- Twenty a year are needed of this stem, which carries a soft suction cup under a machine's lift and leads its air away.
- Datum: the stem's lower end; heights go up from there.
- Cup: a rubber socket of 5.6 mm bore that stretches over the lowest 11.5 mm. A 2.5 mm strap squeezes it on to the stem at 6.5 mm.
- Work: 8.5 mm below the datum at first touch, 4.8 mm below when the cup has closed up.
- Machine: a 1/8 inch hose barb, 8 mm long, enters the top end, inside a clamp for 6.35 mm outside diameter. The barb's root must stay 30 to 45 mm above the work.
- Load: 10 g hanging, and 0.2 bar of vacuum.
- Mass: 2 g at most. Indoors, 15 to 30 °C.

Barb and clamp together point to stock 1/8 by 1/4 inch tubing, 3.2 mm inside and 6.35 mm outside. Soft clear PVC pushes straight on to the barb, so no fitting is needed. It weighs about 0.9 g at this length, where brass would weigh 6 g.

The length follows from the barb's height. With the cup closed, the stem must be at least 30 − 4.8 = 25.2 mm long; at first touch, at most 45 − 8.5 = 36.5 mm. I cut it at 30 mm, which leaves room for a careless cut either way. Of that, 18.5 mm stands clear of the cup, enough for the 8 mm barb.

The wall is 1.58 mm thick and backs the rubber under the strap. Both ends are cut square. The outside stays plain, as the stretched socket and the strap do the gripping; a pen mark at 11.5 mm shows how far the cup goes on.

CAD program (FreeCAD, mm):

```python
"""Vacuum tube."""

import FreeCAD as App
import Part
from FreeCAD import Vector

TUBE_D = 6.35
TUBE_BORE = 3.2
TUBE_L = 30  # as far as the host's clamp

tube = Part.makeCylinder(TUBE_D / 2, TUBE_L)
bore = Part.makeCylinder(TUBE_BORE / 2, TUBE_L)

result = tube.cut(bore)
Part.show(result)
```
